Fine mesh frays and tears at a cut edge. On a boat that skims coral spawn, the collecting net ends in an open mouth: a U, 432.5 mm wide and 69.5 deep inside, with lower corners of R39.5, in mesh 0.5 mm thick. Its top edges are sewn to a cloth hem. Taking the mouth's edge as datum, three 1.5 mm cords hold its floor up, 8 mm in from the edge, in the middle and 150 mm to each side. Towing drags on the whole net with about 8 N. Design what reinforces this edge. It lives in sea water and sun, is packed wet, and must leave at least 400 mm of clear width; 40 nets a year.

The edge needs something that spreads the cords' pull into the mesh and still folds with the net, so it is a strip of cloth, 1 mm thick, cut flat and sewn in.

The strip is 40 mm wide. The cords pass 8 mm from the edge, which leaves 32 mm of cloth behind them to carry the load into the mesh; 8 N over three cords is under 3 N each.

It follows the inside of the U in one piece, about 532 mm long, with no joint near a cord. Bent to R38.5 inside, it lies flat against the net's corners. Its ends stop 2 mm below the net's top, clear of the hem's seam. The clear width stays 430 mm.

The strip covers only the inner face of the mesh and ends flush with its cut edge, which by itself would stay bare and fray. So a zigzag seam 5 mm wide runs over both edges together, all along the U and on over the last 2 mm of mesh to the hem. A second one sews the strip's other long edge to the mesh, so that the cloth behind the cords takes its share of the pull.

Without holes the cords could not hold the floor. Each has two of 2 mm, 6 mm apart and 8 mm from the edge, and goes down through one and up through the other. That leaves 8 - 1 - 5 = 2 mm between the holes and the zigzag seam. They are pierced with an awl through cloth and mesh once these are sewn together, so that they match.

The model, in FreeCAD:

```python
"""Mouth binding. x runs across the net, z up from the strip's underside; y = 0 is the middle of its width, and the mouth's edge lies at y = -20."""

import math
import FreeCAD as App
import Part
from FreeCAD import Vector

BAY_W = 476
CLOTH = 1
SKIRT_GAP = 1.25
SKIRT_Y = BAY_W / 2 - SKIRT_GAP
NET_T, NET_INSET, NET_DEPTH, NET_R = 0.5, 20, 70, 40
NET_Y = SKIRT_Y - NET_INSET
BINDING_W = 40
BINDING_LEGS = [NET_Y - NET_R, (90, NET_R - NET_T - CLOTH), NET_DEPTH - NET_R - 2]
CORD_XS, CORD_INSET = (-150, 0, 150), 8  # from the mouth's edge, clear of its 5 mm zigzag seam
CORD_HOLE_D, CORD_HOLE_PITCH = 2, 6  # a pair for each cord, pierced through the mesh too
SIDES = (-1, 1)


def polar(r, angle, centre=(0, 0)):
    return centre[0] + r * math.cos(math.radians(angle)), centre[1] + r * math.sin(math.radians(angle))


def strip_walk(legs, thick):
    """Along a strip from its middle: for each run or bend, the start, middle and end of its centre line, with the heading there."""
    at, heading, walk = (0, thick / 2), 0, []
    for leg in legs:
        if isinstance(leg, tuple):
            turn, r, way = leg[0], leg[1] + thick / 2, math.copysign(90, leg[0])
            centre = polar(r, heading + way, at)
            walk.append([(polar(r, heading - way + f * turn, centre), heading + f * turn) for f in (0, 0.5, 1)])
        else:
            walk.append([(polar(f * leg, heading, at), heading) for f in (0, 0.5, 1)])
        at, heading = walk[-1][-1]
    return walk


legs = BINDING_LEGS
thick = CLOTH
width = BINDING_W


def face_point(at, heading, side):
    """The point on one face of the strip beside a spot of its centre line, at the mouth's edge."""
    x, z = polar(side * thick / 2, heading + 90, at)
    return Vector(x, -width / 2, z)


def face_edge(leg, spots, side):
    """One face's edge along a run or bend."""
    a, b, c = [face_point(at, heading, side) for at, heading in spots]
    curve = Part.Arc(a, b, c) if isinstance(leg, tuple) else Part.LineSegment(a, c)
    return curve.toShape()


walk = strip_walk(legs, thick)
under, over = [[face_edge(leg, spots, side) for leg, spots in zip(legs, walk)] for side in SIDES]
start, end = [
    Part.LineSegment(face_point(at, heading, -1), face_point(at, heading, 1)).toShape()
    for at, heading in (walk[0][0], walk[-1][-1])
]

profile = Part.Face(Part.Wire(under + [end] + over[::-1] + [start]))
half = profile.extrude(Vector(0, width, 0))
strip = half.fuse(half.mirror(Vector(0, 0, 0), Vector(1, 0, 0))).removeSplitter()

holes = [
    Part.makeCylinder(CORD_HOLE_D / 2, thick + 2, Vector(x + side * CORD_HOLE_PITCH / 2, CORD_INSET - width / 2, -1))
    for x in CORD_XS
    for side in SIDES
]

result = strip.cut(Part.makeCompound(holes))
Part.show(result)
```
